Two small motors drive a toy robot, and each needs a first gear on its shaft, so 300,000 a year. Measured from the motor's front face, the knurled 2 mm shaft, 2.15 mm across its knurls, is 9.5 mm long and leaves a boss that ends at 1.6 mm; the mating gear has 32 teeth of module 0.5 at 20°, cut with a profile shift of -0.3, lies from 2.5 to 4.9 mm and runs 10.5 mm from the shaft's axis. The pair must reduce 3.2 times at up to 11,500 rpm, indoors, in grease, quietly enough for a living room, and a stalled wheel puts about 3 mN·m on the shaft.

A ratio of 3.2 against 32 teeth gives 10 teeth, and 42 teeth at module 0.5 give the 10.5 mm centre distance. So few teeth are undercut at the root. A shift of +0.3, matching the mate's -0.3, lessens that and leaves the distance unchanged. It also leaves 1.05 mm of material between root and bore.

The stall load is small: 3 mN·m at a pitch radius of 2.5 mm is 1.2 N. Moulded acetal carries it and runs quietly.

Grip on the shaft asks for more than the teeth do. The bore is 1.94 mm, a press fit on the knurls, and the pinion is 4.5 mm long though its mate is only 2.4 mm wide. It sits from 2 to 6.5 mm, clear of the boss. A 0.2 mm chamfer at one end starts it on the shaft.

CAD program (build123d, mm):

```python
"""Pinion. Its chamfered end, at z = 0, sits 2 mm in front of the motor's front face; +z points away from the motor."""

from math import acos, cos, pi, radians, sin, tan
from build123d import *

DRAFT = 0.6
MODULE, BACKLASH, SHIFT = 0.5, 0.1, 0.3
PINION_TEETH = 10
MOTOR_SHAFT_D = 2
PRESS = 0.06  # acetal on knurled steel; the knurls stand 0.15 over the shaft's size on top of this
PINION_L = 4.5


def rounds(d, spots=((0, 0),)):
    with BuildSketch() as s:
        with Locations(*spots):
            Circle(d / 2)
    return s.sketch


def rooted(prism, floor, radius):
    """The prism with a fillet all round the foot on which it stands."""
    with BuildPart(floor, mode=Mode.PRIVATE) as p:
        Box(400, 400, 1, align=(Align.CENTER, Align.CENTER, Align.MAX))
        add(prism.moved(floor.location.inverse()))
        fillet(p.faces().filter_by(floor).sort_by(Axis(floor.origin, floor.z_dir))[1].inner_wires().edges(), radius)
        split(bisect_by=floor)
    return p.part.solid()


def pad(sketch, start, end, draft=DRAFT, on=Plane.XY, mode=Mode.ADD, root_r=0, end_r=0):
    """Extrudes the sketch from one level of a plane to another, narrowing by the draft; its root and its end may be rounded."""
    root = Plane(origin=on.offset(start).origin, z_dir=on.z_dir * (end - start))
    prisms = [Solid.extrude(face, on.z_dir * (end - start)) for face in (on.offset(start).location * sketch).faces()]
    if draft:
        prisms = [p.draft([f for f in p.faces() if abs(f.normal_at().dot(on.z_dir)) < 0.5], root, draft) for p in prisms]
    if end_r:
        prisms = [p.fillet(end_r, p.faces().sort_by(Axis(root.origin, root.z_dir))[-1].edges()) for p in prisms]
    if root_r:
        prisms = [rooted(p, root, root_r) for p in prisms]
    return add(prisms, mode=mode)


def pocket(sketch, start, end, draft=DRAFT, on=Plane.XY, root_r=0, end_r=0):
    return pad(sketch, start, end, draft, on, Mode.SUBTRACT, root_r, end_r)


def bore(d, spots, start, end, on=Plane.XY):
    """Straight holes, formed by core pins."""
    return pocket(rounds(d, spots), start, end, 0, on)


def lead_in(d, spots, level, way, on=Plane.XY, size=0.3):
    """A chamfer at the mouth of holes that run from level in that way."""
    return pocket(rounds(d + 2 * size, spots), level, level + way * (size + 0.1), 45, on)


def teeth(count, shift):
    """A 20 degree spur gear, one tooth on +X; each flank is a single arc, within 0.02 mm of the pinion's involute."""
    pitch = MODULE * count / 2
    base, tip, root = pitch * cos(radians(20)), pitch + MODULE * (1 + shift), pitch - MODULE * (1.25 - shift)
    involute = lambda r: tan(acos(base / r)) - acos(base / r)
    half = lambda r: (MODULE * (pi / 2 + 2 * shift * tan(radians(20))) - BACKLASH / 2) / (2 * pitch) + involute(pitch) - involute(max(r, base))
    at = lambda r, a: (r * cos(a), r * sin(a))
    with BuildSketch() as s:
        with BuildLine():
            for k in range(count):
                a, step = 2 * pi * k / count, 2 * pi / count
                for side in (-1, 1):
                    ThreePointArc(*[at(r, a + side * half(r)) for r in (root, pitch + shift * MODULE / 2, tip)])
                Line(at(tip, a - half(tip)), at(tip, a + half(tip)))
                Line(at(root, a + half(root)), at(root, a + step - half(root)))
        make_face()
    return s.sketch


with BuildPart() as p:
    pad(teeth(PINION_TEETH, SHIFT), 0, PINION_L, 0)
    bore(MOTOR_SHAFT_D - PRESS, [(0, 0)], 0, PINION_L)
    lead_in(MOTOR_SHAFT_D - PRESS, [(0, 0)], 0, 1, size=0.2)

result = p.part
```
